High at the back of a benchtop instrument, a shelf carries the main circuit board and a 110 g diaphragm air pump; 100 are needed a year. Measured from the centre (x), the front (y) and the bench (z), it hangs between side frames with inner faces at x ±200.5 and M4 threads at y 541 and 590, z 269. The board, 270 x 76 mm and centred at x 55, y 568, lies with its underside at z 288 on six M3 standoffs at x -75, 55 and 185, y 542 and 594, and its USB socket faces a rear panel at y 607; the pump's foot, at z 281.5, takes M3 screws at x/y -138/540 and -98/580; cables rise in front, behind a bridge that ends at y 512, and fans below reach up to z 245, in dry air inside the covers.

The board's rear edge comes to y 606, almost to the rear panel, so nothing may stand up behind it. The rear rim therefore points down, like the other three, and the board can reach 1 mm past the edge.

The rims stiffen a span of 400 mm that is only 1.5 mm thick and carries a running pump. Those at the sides reach down to z 261, because the frame's threads lie at z 269. Those at front and back are shorter, 13.5 mm overall.

The tray is 79 mm deep, from y 526 to 605. It leaves 14 mm to the bridge for the cables and 2 mm to the rear panel.

The sheet is 5052-H32 aluminium, laser-cut, bent and anodised black. It is too thin for good M3 threads, so eight 4.2 mm holes take pressed-in standoffs and nuts. With 0.3 mm of play per side the tray slides between the frames before it is screwed.

The part in CadQuery (millimetres):

```python
"""Tray. x and y run from the instrument's centre and front; z = 0 is the underside of the sheet, 280 above the bench."""

import cadquery as cq

HALF = 220
SHEET = 1.5
BEND_R = 1.5
FRAME_T = 8
COVER_POST = 10
FRAME_OUT = HALF - SHEET - COVER_POST
FRAME_X = FRAME_OUT - FRAME_T
PANEL_X = FRAME_X - 0.3  # bent panels slide in with play, and their flanges spring out to the frames
TRAY_Z = 280
TRAY_Y = (526, 605)
TRAY_SCREWS = [(541, 269), (590, 269)]
MAIN_AT = (55, 568)
MAIN_HOLES = [(x, y) for x in (-130, 0, 130) for y in (-26, 26)]
PUMP_AT = (-118, 560)
PUMP_SCREWS = [(-20, -20), (20, 20)]


def moved(points, *centres):
    return [(u + x, v + y) for u, v in centres for x, y in points]


def folded(plane, start, end, foot, span):
    """Sheet with a flange bent down to foot at start and end, between two levels over the plane."""
    r = BEND_R + SHEET
    return (
        cq.Workplane(plane)
        .workplane(offset=span[0])
        .moveTo(start, foot)
        .lineTo(start, -BEND_R)
        .tangentArcPoint((start + r, SHEET), relative=False)
        .lineTo(end - r, SHEET)
        .tangentArcPoint((end, -BEND_R), relative=False)
        .lineTo(end, foot)
        .lineTo(end - SHEET, foot)
        .lineTo(end - SHEET, -BEND_R)
        .tangentArcPoint((end - r, 0), relative=False)
        .lineTo(start + r, 0)
        .tangentArcPoint((start + SHEET, -BEND_R), relative=False)
        .lineTo(start + SHEET, foot)
        .close()
        .extrude(span[1] - span[0])
    )


tray = folded("XZ", -PANEL_X, PANEL_X, -19, (4 - TRAY_Y[1], -4 - TRAY_Y[0])).union(
    folded("YZ", *TRAY_Y, -12, (4 - FRAME_X, FRAME_X - 4))
)

side_holes = (
    cq.Workplane("YZ")
    .pushPoints(moved(TRAY_SCREWS, (0, -TRAY_Z)))
    .circle(5 / 2)
    .extrude(HALF, both=True)
)
top_holes = (
    cq.Workplane("XY")
    .pushPoints(moved(MAIN_HOLES, MAIN_AT) + moved(PUMP_SCREWS, PUMP_AT))
    .circle(4.2 / 2)
    .extrude(2 * SHEET, both=True)
)

result = tray.cut(side_holes).cut(top_holes)
```
